Two of these close on a tomato from either side, staying parallel, and reach in among leaves and stems. Each hangs on two 3 mm pins that are fixed in the links beside it: from the first pin, the second is 10.5 mm outward and 3 mm back. The links' inner faces are 10.4 mm apart. A rubber pad, 26 x 10 mm and 2 mm thick, must present its face 7.5 mm inward of the first pin with its middle 26 mm forward of it, and presses with up to 90 N. Sap and wet leaves touch everything, and 80 are needed a year.

All features lie in one outline, so the finger is laser cut from 10 mm 6061-T6 plate. That thickness leaves 0.2 mm to the link on each side and equals the pad's width.

- **Pins.** Both holes are 3.05 mm when finished, so the finger turns freely on pins that are fixed elsewhere. They are reamed to 3.08 mm before anodising: the 30 µm layer grows by half its thickness on each wall, and closes them by 0.03 mm. At least 2.5 mm of metal surrounds each hole.
- **Pad face.** It lies 5.5 mm inward of the first pin; the 2 mm pad brings the surface to 7.5 mm. The flat runs from about 12 to 39 mm forward, so the 26 mm pad lies on it fully and ends where the tip's corner begins to round.
- **Tip.** The back tapers to a 3.5 mm tip, which slips between fruit and stem, and the corners are rounded.

Strength does not set the size. At the pad's root, 90 N × 14 mm on a section of 10 x 9 mm gives about 9 MPa. The finger is hard anodised, 30 µm thick, against sap and wear in the pin holes.

The part in FreeCAD (millimetres):

```python
"""Finger."""

import math
import FreeCAD as App
import Part
from FreeCAD import Vector

CRANK_AT = (29.5, 107)
GUIDE_AT = (40, 104)
FINGER_T = 10
FINGER_LENGTH = 40
PAD_Y = -5.5
PIN_D = 3
DOWN = Vector(0, 0, -1)


def outline(points):
    """A closed outline; the third number rounds that corner."""
    corners = []
    for a, p, b in zip([points[-1], *points], points, [*points[1:], points[0]]):
        here = Vector(p[0], p[1], 0)
        u = (Vector(a[0], a[1], 0) - here).normalize()
        v = (Vector(b[0], b[1], 0) - here).normalize()
        half = u.getAngle(v) / 2
        leg = p[2] / math.tan(half)
        middle = here + (u + v).normalize() * (p[2] / math.sin(half) - p[2])
        corners.append([here + u * leg, middle, here + v * leg])
    edges = []
    for corner, after in zip(corners, [*corners[1:], corners[0]]):
        edges.append(Part.Arc(*corner).toShape())
        edges.append(Part.LineSegment(corner[-1], after[0]).toShape())
    return Part.Face(Part.Wire(edges))


FINGER_PINS = [(0, 0), (GUIDE_AT[0] - CRANK_AT[0], GUIDE_AT[1] - CRANK_AT[1])]


def make_finger():
    finger = outline([(-4, -3.5, 3), (13, -8, 3), (16, 0, 3), (5, 6, 6), (1, 24, 50), (-2, FINGER_LENGTH, 1), (PAD_Y, FINGER_LENGTH, 1), (PAD_Y, 12, 4)]).extrude(Vector(0, 0, FINGER_T))
    for x, y in FINGER_PINS:
        finger = finger.cut(Part.makeCylinder((PIN_D + 0.05) / 2, FINGER_T + 2, Vector(x, y, FINGER_T + 1), DOWN))
    return finger


result = make_finger()
Part.show(result)
```
